This is the cover on the back of a prosthetic hand, the part that people notice first. It protects the circuit board and carries no working load.

Frame: x from the cover's rear edge, z out of the back, both on the wrist axis.
- It meets the palm cover at z = -5. Half widths there: about 31 mm at the rear, 36 at x = 9, 39 at x = 32, 40 at x = 72.
- Threads for M2 screws, all from above: (3.5, 0) with its seat at z = 21, and (71.5, ±34.5) with seats at z = 10.
- Circuit board: x = 32 to 76, 55 mm wide; parts reach z = 16.1.
- Palm plate under the board: top at z = 10, edges at y = ±37 from x = 56 to 87.5, front corners rounded to 3.2 mm.
- Finger knuckles: hinges at x = 98 and 101, z = 0, radius 8.5. Cover them from above without touching.
- Status window: a disc 19 mm across with a flange of 21.2 x 1 mm, bonded from inside at (51, 0), z about 23.
- Palm no wider than 90 mm. Rain, sweat, daily wiping.
- 100 a year.

The shape is a free-form skin that has to match the palm cover at the parting and clear everything below. At 100 a year it is sintered in PA12 and needs no mould. White paint closes the pores, so it wipes clean.

The wall is 2 mm. Three shallow grooves decorate the back; they are 0.7 mm deep and leave 1.3 mm. The front edge is a curve that reaches about x = 102 in the middle, over the knuckles, and the skirt rises there to leave the fingers free.

With a plain 2 mm wall, the inside of the skin would pass less than 0.1 mm from the palm plate's front corners, near (84, ±37) at z = 10, and sintered parts can stray by 0.25 mm. So the inside is relieved along the plate's edges from x = 66 to 87. It stands 0.5 mm clear of them there, and at least 1.4 mm of wall is left.

Three bosses, 6.4 mm across, stand on the given seats, so tightening a screw doesn't bend the skin. Each has a 2.6 mm hole, wide enough for the scatter of sintered holes, and a 4.4 mm well that sinks the screw's head.

The window sits in a ring 23.5 mm across. Its bore is 19.5 mm, with a 21.7 mm recess behind for the flange, so the disc can't fall out forwards. Against a push from outside, only the bond holds it.

The model, in build123d:

```python
"""Back shell."""

import math
from build123d import *

COARSE_CLEAR, HEAD_ROOM = {2: 2.6, 2.5: 3.1, 4: 4.8}, 4.4  # in sintered covers, whose holes stray by 0.25; round an M2 head
BASE_STEP_D = 42
SHELL_WALL, PARTING, GROOVE_DEPTH = 2, -5, 0.7
HAND_ROWS = [
    (0.1, 31, -26.7, 26.2, 2.4, 2.4, 0, 0),
    (3.5, 33.8, -28.6, 26.1, 2.6, 2.9, 1, 0.05),
    (9, 36, -29, 25.7, 2.9, 3.3, 2, 0.1),
    (20, 38, -28.5, 25, 3.1, 3.2, 2, 0.12),
    (32, 39.4, -27.7, 24.3, 3.2, 3, 2, 0.13),
    (50, 40.2, -26.8, 23, 3.3, 2.8, 2, 0.14),
    (72, 40.3, -26.5, 20.5, 3.4, 2.8, 2, 0.14),
]
SHELL_ROWS = HAND_ROWS + [(88, 40, -26, 17.8, 3.9, 2.8, 2, 0.14), (104, 38.9, -26, 14.3, 4, 2.8, 2, 0.14)]
HEEL_SPAN = (16, 76)
SHELL_EDGE = [(89, -42), (95.5, -37), (98.7, -29), (100.7, -16), (102.2, 4), (101.7, 23), (99.5, 35), (93, 42)]
GROOVES = [(41, 18.3, 62, 8.5), (41, -18.3, 62, 8.5), (65, 0, 14, 16)]  # x, y, length, width
EMBLEM_AT, EMBLEM_TILT, LENS_D, LENS_FLANGE, BEZEL_D = (51, 0, 23), 5, 19, 21.2, 23.5
SHELL_SCREWS = [(3.5, 0, BASE_STEP_D / 2, 22.5), (71.5, 34.5, 10, 12.5), (71.5, -34.5, 10, 12.5)]  # x, y, foot and top of the boss
RELIEF_AT, RELIEF = (76.5, 0, 8.25), (21, 75, 4.5)  # room round the palm plate's front, 0.5 beyond its edges and its top
Z = Vector(0, 0, 1)
LOW, HIGH = (Align.CENTER, Align.CENTER, Align.MIN), (Align.CENTER, Align.CENTER, Align.MAX)
EMBLEM = Pos(*EMBLEM_AT) * Rot(0, EMBLEM_TILT, 0)


def on_row(row, angle):
    """A point of a superellipse across x, so many degrees round from its underside. Fullness 2 is an ellipse, 4 nearly square."""
    x, half, low, high, above, below, mid, lean, *heel = row
    across, up = math.sin(math.radians(angle)), -math.cos(math.radians(angle))
    n = above if up > 0 else below
    r = (abs(across) ** n + abs(up) ** n) ** (-1 / n)
    if heel and HEEL_SPAN[0] < 360 - angle < HEEL_SPAN[1]:
        r *= 1 + heel[0] * math.sin(math.pi * (360 - angle - HEEL_SPAN[0]) / (HEEL_SPAN[1] - HEEL_SPAN[0])) ** 2
    depth = high - mid if up > 0 else (mid - low) * (1 + lean * r * across)
    return Vector(x, half * r * across, mid + depth * r * up)


def section(row):
    return Wire([Edge.make_spline([on_row(row, 360 * k / 32) for k in range(32)], periodic=True, parameters=list(range(33)))])


def evened(rows, count):
    """Rows at even steps, on curves that pass through the given ones without overshoot."""
    steps = [math.hypot(b[0] - a[0], max(abs(v - u) for u, v in zip(a[1:4], b[1:4]))) for a, b in zip(rows, rows[1:])]
    rates = [[(v - u) / h for u, v in zip(a, b)] for a, b, h in zip(rows, rows[1:], steps)]
    slopes = [rates[0], *([2 * p * q / (p + q) if p * q > 0 else 0 for p, q in zip(a, b)] for a, b in zip(rates, rates[1:])), rates[-1]]
    out = []
    for i in range(count):
        s, k = i * sum(steps) / (count - 1), 0
        while k < len(steps) - 1 and s > steps[k]:
            s, k = s - steps[k], k + 1
        t, h = s / steps[k], steps[k]
        weights = ((1 + 2 * t) * (1 - t) ** 2, t * (1 - t) ** 2 * h, t * t * (3 - 2 * t), t * t * (t - 1) * h)
        out.append(tuple(sum(w * v for w, v in zip(weights, values)) for values in zip(rows[k], slopes[k], rows[k + 1], slopes[k + 1])))
    return out


def inset(rows, wall, past=(0, 0)):
    """The rows of the room behind a wall, run on past the two ends."""
    out = []
    for k, row in enumerate(rows):
        a, b = rows[max(k - 1, 0)], rows[min(k + 1, len(rows) - 1)]
        half, low, high = (wall * min(math.hypot(1, (b[i] - a[i]) / (b[0] - a[0])), 1.6) for i in (1, 2, 3))
        out.append((row[0] - past[0] * (k == 0) + past[1] * (k == len(rows) - 1), row[1] - half, row[2] + low, row[3] - high, *row[4:]))
    return out


def body(rows, count=24, at=Plane.XY):
    return Solid.make_loft([at * section(row) for row in evened(rows, count)])


def side(y=0):
    """A sketch plane with x to the right and z up; it extrudes toward -y."""
    return Plane.XZ.offset(-y)


def rod(at, along, d, length, mode=Mode.ADD):
    with Locations(Plane(at, z_dir=along)):
        Cylinder(d / 2, length, align=LOW, mode=mode)


def bore(at, along, d, depth):
    rod(at, along, d, depth, Mode.SUBTRACT)


with BuildPart() as grooves:
    with BuildSketch(Plane.XY.offset(12)):
        for x, y, length, width in GROOVES:
            with Locations((x, y)):
                RectangleRounded(length, width, 2)
    extrude(amount=20)
    add(body(inset(SHELL_ROWS, GROOVE_DEPTH)), mode=Mode.SUBTRACT)
with BuildPart() as room:
    add(body(inset(SHELL_ROWS, SHELL_WALL, (1, 1))))
    with Locations(RELIEF_AT):  # before the bosses, which stay whole
        Box(*RELIEF)
    for x, y, foot, _ in SHELL_SCREWS:
        bore((x, y, foot), Z, 6.4, 20)
with BuildPart() as part:
    add(body(SHELL_ROWS))
    add(grooves.part, mode=Mode.SUBTRACT)
    add(room.part, mode=Mode.SUBTRACT)
    with BuildSketch():  # the edge over the knuckles
        with BuildLine():
            Spline(*SHELL_EDGE)
            Polyline(SHELL_EDGE[-1], (120, 42), (120, -42), SHELL_EDGE[0])
        make_face()
    extrude(amount=40, both=True, mode=Mode.SUBTRACT)
    with BuildSketch(side()) as skirt:
        Polygon((-5, PARTING), (90, PARTING), (99, 8), (110, 8), (110, 40), (-5, 40), align=None)
        fillet(skirt.vertices().group_by(Axis.Y)[0].sort_by(Axis.X)[-1], 8)
    extrude(amount=50, both=True, mode=Mode.INTERSECT)
    with Locations(EMBLEM * Pos(0, 0, 0.5)):
        Cylinder(BEZEL_D / 2, 3.7, align=HIGH)
        Cylinder(LENS_D / 2 + 0.25, 8, mode=Mode.SUBTRACT)
        with Locations((0, 0, -2.4)):
            Cylinder(LENS_FLANGE / 2 + 0.25, 4, align=HIGH, mode=Mode.SUBTRACT)
    for x, y, foot, top in SHELL_SCREWS:
        bore((x, y, foot), Z, COARSE_CLEAR[2], 10)
        bore((x, y, top), Z, HEAD_ROOM, 10)

result = part.part
```
